Warning sign for the side of a motor, needed 10,000 times a year.
- Surface: painted die-cast aluminium, curved one way only, with 59.3 mm radius about a line along the motor.
- The smooth part of that surface reaches 16 mm above and below the side's middle; beyond it the casting turns into ribs.
- Along the motor there are 72 mm of free length.
- The sign is a triangle with its point upward, to be recognised at arm's length.
- It has to survive warmth, splashes and wiping.

A surface curved one way can be covered by a flat foil without folds, so I cut the sign from 0.15 mm yellow polyester on a steel-rule die and let it bend as it is stuck on.

The height of the smooth strip limits the size. A triangle of 29 mm side is 25.1 mm high. Its corners are rounded by 1.5 mm. With its centroid on the side's middle, the rounded point would stand 15.2 mm up, only 0.8 mm from the end of the smooth part. So the triangle sits 1.5 mm lower. The point then ends 13.7 mm above the middle and the base lies 9.9 mm below it, both inside the 16 mm. Rounded corners also peel less readily than sharp ones.

A blank yellow triangle wouldn't say what it warns of, and the motor's side can get hot enough to burn a hand. So I have the foil screen-printed before it is cut, in black two-part ink that bears wiping: a border 1.5 mm wide, and inside it the hot-surface symbol, W017 of ISO 7010. Of the sign's 360 mm² the border takes 114. The symbol is held to 60 mm², which leaves 186 mm² yellow, just over half.

CAD program (CadQuery, mm):

```python
"""Warning label. Curved about x to lie on the housing's side; y = 0 is the side's middle."""

import math
import cadquery as cq

BULGE_HALF = 16  # the sides' bulge is measured this far from their middle
FULL = dict(corner=1.5, bulge=2.2, pad_r=2)  # the housing's section; only the bulge, the side's rise over those 16 mm, counts here
FOIL_T = 0.15
WARNING_SIDE = 29
WARNING_DROP = 1.5


def bulge_radius(bulge):
    return (BULGE_HALF**2 + bulge**2) / (2 * bulge)


WARNING_R = bulge_radius(FULL["bulge"])


def warning_outline():
    return (
        cq.Workplane("XY")
        .transformed(offset=(0, -WARNING_DROP, -5), rotate=(0, 0, 90))
        .polygon(3, 2 * WARNING_SIDE / math.sqrt(3))
        .extrude(10)
        .edges("|Z")
        .fillet(1.5)
    )


# Printed before it is cut, too thin to draw: a black border 1.5 wide, and the hot-surface symbol inside it
foil = (
    cq.Workplane("YZ", origin=(-WARNING_SIDE, 0, -WARNING_R))
    .circle(WARNING_R + FOIL_T)
    .circle(WARNING_R)
    .extrude(2 * WARNING_SIDE)
)
label = warning_outline().intersect(foil)

result = label
```
